A cable gland must keep water off the armour where the outer sheath enters, at 30 m depth for 30 minutes. Design the rubber ring that closes on the sheath.

Heights are from the rim of the lower seat.

- Both seats are cones of 38°, 26 mm at the rim and 21 mm at the inner edge, hollow toward the seal.
- The upper seat's rim starts at 5.7 and is driven down 4.5 mm. It does not turn.
- Around the seal is a smooth bore of 27 mm.
- Bare sheaths are 16.5 to 20.8 mm thick and slide through before tightening.
- For thinner sheaths, an insert 21 mm outside and 7 mm long sits in the bore, centred at 2.95. It must stay put, yet pull out by hand.
- Grease is allowed. The seal must open again when slackened.
- Temperature: -50 to +80 °C.
- 50,000 pieces a year.

The ring has to close by 2.25 mm all round and come back, at -50 °C too. It is silicone of 70 Shore A, compression moulded and greased.

Its ends match the 38° seats, which slide the rubber inward as they close, instead of only flattening it against the outer bore. A 4.5 mm stroke over the 226 mm² annulus displaces about 1,000 mm³. Round a 16.5 mm sheath that can fill about 7 mm of length. The pressure reached is to be tested, and without grease the band is shorter.

The bore is 21 mm, which passes the thickest sheath. The outside is 26.8 mm, 0.1 mm clear of the housing all round. The rim is 5.9 mm high, so the seal is held with 0.2 mm of squeeze before tightening. The cones end in flats 0.6 mm wide, since a feather edge would tear.

A round groove 0.4 mm deep at mid-height holds the insert.

CAD program (FreeCAD, mm):

```python
"""Outer seal."""

import FreeCAD as App
import Part
from FreeCAD import Vector
from math import radians, sqrt, tan

OUTER_BORE = 21
SEAT_D = 26
SEAT_ANGLE = 38
SEAT = tan(radians(SEAT_ANGLE))
SEAT_H = (SEAT_D - OUTER_BORE) / 2 * SEAT
OUTER_SEAL_D, OUTER_SEAL_H, SEAL_LIP = 26.8, 5.9, 0.6  # height at the rim; flat at each end of the bore
SEAL_END = SEAT_H - SEAL_LIP * SEAT  # of those flats beyond the rim
BEAD_R, BEAD_H = 0.9, 0.4  # keeps the insert in the seal


def section(*points):
    """Half section through the axis, from (diameter, height) corners."""
    return Part.makePolygon([Vector(d / 2, 0, z) for d, z in points])


lip_d, top = OUTER_BORE + 2 * SEAL_LIP, OUTER_SEAL_H
middle = OUTER_SEAL_H / 2
half_bead = sqrt(BEAD_R**2 - (BEAD_R - BEAD_H)**2)  # half the groove's width at the bore

outline = section((OUTER_BORE, middle - half_bead),
                  (OUTER_BORE, -SEAL_END), (lip_d, -SEAL_END), (SEAT_D, 0), (OUTER_SEAL_D, 0),
                  (OUTER_SEAL_D, top), (SEAT_D, top), (lip_d, top + SEAL_END), (OUTER_BORE, top + SEAL_END),
                  (OUTER_BORE, middle + half_bead))
groove = Part.Arc(Vector(OUTER_BORE / 2, 0, middle + half_bead),
                  Vector(OUTER_BORE / 2 + BEAD_H, 0, middle),
                  Vector(OUTER_BORE / 2, 0, middle - half_bead)).toShape()
profile = Part.Face(Part.Wire(outline.Edges + [groove]))
seal = profile.revolve(Vector(0, 0, 0), Vector(0, 0, 1), 360)

result = seal
Part.show(result)
```
